A lifter of 282 kg parks on four legs that slide in sleeves and are pinned either up or down. Design the sliding member. Lengths run along the leg from the pin's axis when the leg is up.

- Sleeve: bore 52 square, 80 long, centred on the pin; it leans 10° from upright.
- Pin: 12 in diameter, right through sleeve and leg; the sleeve's holes for it are 12.5.
- Travel between the two pinned positions: 300.
- A foot plate closes the lower end. A cap wider than the sleeve's bore closes the upper end, and must catch an unpinned leg just past its parked position, so that the pin still goes in.
- Load: 700 N a leg when parked; for a rough landing, the whole 2.8 kN on one leg.
- With the leg up, the tube may reach 100 below the pin.

We need 400 a year, for indoor use.

I take 50 x 50 x 5 hollow section in S355, which runs in the 52 bore with 1 a side. It is sawn to 402.5 and cross-drilled twice.

The tube starts 62 below the pin, which leaves 22 between sleeve and foot when the leg is up. Its top lies at 340.5: 300 of travel, half the sleeve, and 0.5. So a leg that is let go hangs on its cap half a millimetre past the parked position.

That offset and the sleeve's play decide the holes. The raised one is 12.5; the parking one is 14, so that the pin enters while the leg hangs.

With 2.8 kN on one leg, taken at the middle of its foot, the 10° lean gives 486 N sideways there, about 332 below the sleeve. That is 161 N·m over 11,200 mm³, or 14 MPa. The pin bears on the two walls with 2800 / (2 × 12 × 5) = 23 MPa.

The model, in CadQuery:

```python
"""Leg tube."""

import cadquery as cq

ARM = 50
ARM_WALL = 5
ARM_R = 8
LEG_TRAVEL, LEG_OVERRUN, LEG_BELOW = 300, 0.5, 62  # the cap stops the leg just past its parking hole
SLEEVE_L = 80
LEG_ABOVE = LEG_TRAVEL + LEG_OVERRUN + SLEEVE_L / 2
LEG_PIN_HOLE = 12.5
PARKING_HOLE = 14  # takes the pin while the leg hangs on its cap, anywhere in the sleeve's play


def box_section(w, h, r, wall=0):
    section = cq.Sketch().rect(w, h).vertices().fillet(r).reset()
    if wall:
        bore = cq.Sketch().rect(w - 2 * wall, h - 2 * wall).vertices().fillet(r - wall).reset()
        section = section.face(bore, mode="s")
    return section


def holes(d, places, plane="XY"):
    return cq.Workplane(plane).pushPoints(places).circle(d / 2).extrude(ARM, both=True)


tube = (
    cq.Workplane("XY")
    .workplane(offset=-LEG_BELOW)
    .placeSketch(box_section(ARM, ARM, ARM_R, ARM_WALL))
    .extrude(LEG_BELOW + LEG_ABOVE)
    .cut(holes(LEG_PIN_HOLE, [(0, 0)], "YZ"))
    .cut(holes(PARKING_HOLE, [(0, LEG_TRAVEL)], "YZ"))
)

result = tube
```
